This is the fixed half of the hinge at the top of a clear aircraft door. It sits outside a 5 mm polycarbonate dome with an outer radius of 712 mm. From the dome's centre, a ray through the hinge's middle meets the pin axis at 721 mm. Two separate 6 mm pins, each with 26.3 mm between head and clip, lie on that axis at 60 mm to either side, and each passes through a 12 mm wide lug of the moving half. Two M5 screws go radially through the dome, 82 mm to either side and 30 mm forward of the axis. A push on the open door can load the hinge with 175 N. It lives outdoors, and 20 are needed a year.

Its underside must follow a sphere while its bores stay in line, and only twenty are needed a year. Printing in PA12 powder gives the curved pad and the lugs in one piece without a mould; the bores are then drilled to size.

The pad is 184 × 37 mm and 6 mm thick, so it spreads the two screws' clamping over the polycarbonate. Each pin gets a fork 26 mm wide with a 12.8 mm gap, which leaves 0.8 mm of side play for the lug.

The fork cheeks are 6.6 mm thick. With 175 N shared by two forks, bearing on a pin is 87 / (2 × 6.6 × 6) = 1.1 MPa. Knuckles of 7 mm radius leave 3.85 mm round the 6.3 mm bore. They clear the dome by 3.5 mm, and the lip of the door's seal, which stands 1.5 mm above the dome under the pins, by 2 mm.

CAD program (OpenSCAD, mm):

```openscad
// Hinge base.

$fn = 96;

DOME_R = 712;
HINGE_R = 721;
HINGE_X = 60;
KNUCKLE_R = 7;
HINGE_PAD = [184, 13, 50, 6];  // width, near edge, far edge, thickness
HINGE_SCREWS = [[-82, 30], [82, 30]];
FORK_W = 26;
FORK_GAP = 12.8;
PIVOT_HOLE = 6.3;
CLEAR = 5.5;  // M5

width = HINGE_PAD[0];
near = HINGE_PAD[1];
far = HINGE_PAD[2];
thickness = HINGE_PAD[3];
cheek = (FORK_W - FORK_GAP) / 2;

// The top of a ball round +z, wide enough for the pad.
module ball_cap(radius, angle = 9, step = 0.5) {
    rotate_extrude($fn = 240)
        polygon(concat(
            [[0, radius - 30], [radius * sin(angle), radius - 30]],
            [for (a = [angle : -step : 0]) [radius * sin(a), radius * cos(a)]]
        ));
}

module pad() {
    corner = 6;
    intersection() {
        translate([0, -(near + far) / 2, DOME_R - 20])
            linear_extrude(40)
                offset(r = corner)
                    square([width - 2 * corner, far - near - 2 * corner], center = true);
        ball_cap(DOME_R + thickness);
    }
}

// A lug that reaches from the pad to the pin.
module lug(thick) {
    rotate([90, 0, 90])
        linear_extrude(thick, center = true)
            translate([0, HINGE_R]) {
                circle(KNUCKLE_R);
                polygon([
                    [0, -KNUCKLE_R],
                    [-near - 1, -KNUCKLE_R],
                    [-near - 1, -11],
                    [7 - far, -11],
                    [7 - far, -6],
                    [-2, 6.5]
                ]);
            }
}

// A pad that lies on the glazing, with lugs that reach to the pin.
module hinge_half() {
    difference() {
        union() {
            pad();
            for (x = [-HINGE_X, HINGE_X], side = [-1, 1])
                translate([x + side * (FORK_W - cheek) / 2, 0, 0])
                    lug(cheek);
        }
        ball_cap(DOME_R);
    }
}

// Holes that point at the dome's centre.
module radial_holes(diameter) {
    for (p = HINGE_SCREWS)
        rotate([0, atan2(norm(p), DOME_R), atan2(-p[1], p[0])])
            translate([0, 0, DOME_R - 20])
                cylinder(h = 40, d = diameter);
}

difference() {
    hinge_half();
    translate([-100, 0, HINGE_R])
        rotate([0, 90, 0])
            cylinder(h = 200, d = PIVOT_HOLE);
    radial_holes(CLEAR);
}
```
